This is the top of a stacker's fork, which reaches 1,150 mm from its heel and is 180 mm wide; it joins two steel bars, 20 mm wide and 50 mm deep, that run under its edges to 1,000 mm and turn up at the heel, 20 mm behind its face, with an 8 mm inner radius. Lowered, the fork's top is 88 mm above the floor, over a fixed leg 78 mm high. The leg's two wheels, 85 mm in diameter and 65 mm wide, stand 659 and 751 mm from the heel and rock by 10° about a point midway between them, so they need room. Each fork carries 700 kg centred at 600 mm and must find its way into pallets; 400 are needed a year.

Only 10 mm lies between the fork's top and the leg, so I take 8 mm S355 and keep 2 mm of air. With the bars below, the section has 1.13 million mm⁴. At the heel 6,870 × 600 N mm puts 76 MPa in the plate and about 136 MPa in the bars' lower edges.

The wheels stand taller than the plate's underside, so a window from 623 to 790 mm, 80 mm wide, lets them through even when the bogie is rocked. A smaller window lies behind it. Toward the tip the plate narrows from 180 to 96 mm with 20 mm corners, to lead into the pallet. At the heel it narrows to 140 mm and runs back between the upturned bars; the step lies 12 mm behind the face, where the bars' inner radius ends. It is laser-cut, and its edges are broken by 0.3 mm.

The part in CadQuery (millimetres):

```python
"""Fork plate."""

import cadquery as cq

EDGE_BREAK = 0.3
FORK_L = 1150
FORK_W = 180
FORK_T = 8
BAR_W = 20
BAR_END = 1000
TIP_W = 96
TIP_TAIL = 28
ROOT_R = 8
FORK_WINDOWS, WINDOW_W = [(623, 790), (548, 603)], 80
HEEL_T = 20
HEEL_POST = 40

tail, shoulder_x, between = -HEEL_T - HEEL_POST, ROOT_R - HEEL_T, FORK_W / 2 - BAR_W
half = [(tail, between), (shoulder_x, between), (shoulder_x, FORK_W / 2), (BAR_END + TIP_TAIL, FORK_W / 2), (FORK_L, TIP_W / 2)]

plate = (
    cq.Workplane("XY")
    .polyline(half + [(x, -y) for x, y in half[::-1]])
    .close()
    .extrude(-FORK_T)
    .edges("|Z and >X")
    .fillet(20)
)

for x0, x1 in FORK_WINDOWS:
    window = (
        cq.Workplane("XY", origin=((x0 + x1) / 2, 0, 0))
        .rect(x1 - x0, WINDOW_W)
        .extrude(-FORK_T)
        .edges("|Z")
        .fillet(6)
    )
    plate = plate.cut(window)

result = plate.faces("|Z").edges().chamfer(EDGE_BREAK)
```
